Each finger joint of a prosthetic hand turns on a hardened, ground 3 mm pin. The pin is fast in an outer fork; two nylon lugs of the inner segment turn on it. One bush goes into each lug. Distances are from the joint's mid-plane.

- Lug: from 3.45 to 5.55 mm, bore 4.47 mm.
- Fork cheek: inner face at 6.15 mm; it must not rub on the lug.
- Between the lugs lies a coil spring, about 5 mm inside when wound up. It needs a smooth support that keeps it off the pin.
- Load: up to 65 N on each bush, swinging through 90°, with some side thrust.
- No lubrication, some sweat and dust.
- 3,600 a year.

Acetal runs dry on a ground steel pin and does not mind sweat. The part is round and small, so it is turned from bar, drilled and parted off behind its flange.

The outside is 4.5 mm, a light press of 0.03 mm in the lug. The bore is 3.1 mm; even if the press closes it by that much, the pin still turns freely. Over the lug's own 2.1 mm the pressure is 65 N / (3 × 2.1 mm²), about 10 MPa, which acetal bears at this slow swing.

The bush is 5.4 mm long under its flange, far more than the lug. Its inner end reaches almost to the mid-plane, so that two bushes together carry the spring along its whole length. A flange of 5.6 × 0.4 mm stands between lug and fork, takes the side thrust and leaves 0.2 mm of play. A 0.3 mm chamfer starts it in the bore.

The model, in FreeCAD:

```python
"""Bush. Origin on the lug's outer face, 5.55 from the joint's mid-plane; z points outward, to the fork's cheek."""

import FreeCAD as App
import Part
from FreeCAD import Vector

LEAD_IN = 0.3
BUSH_D = 4.5
BUSH_BORE = 3.1
BUSH_LENGTH = 5.4
BUSH_FLANGE = (5.6, 0.4)


def rod(d, z0, z1):
    """A cylinder along z."""
    return Part.makeCylinder(d / 2, z1 - z0, Vector(0, 0, z0))


bush = rod(BUSH_D, -BUSH_LENGTH + LEAD_IN, 0)
lead_in = Part.makeCone(BUSH_D / 2 - LEAD_IN, BUSH_D / 2, LEAD_IN, Vector(0, 0, -BUSH_LENGTH))
bush = bush.multiFuse([lead_in, rod(BUSH_FLANGE[0], 0, BUSH_FLANGE[1])]).removeSplitter()
bush = bush.cut(rod(BUSH_BORE, -10, 10)).removeSplitter()

result = bush
Part.show(result)
```
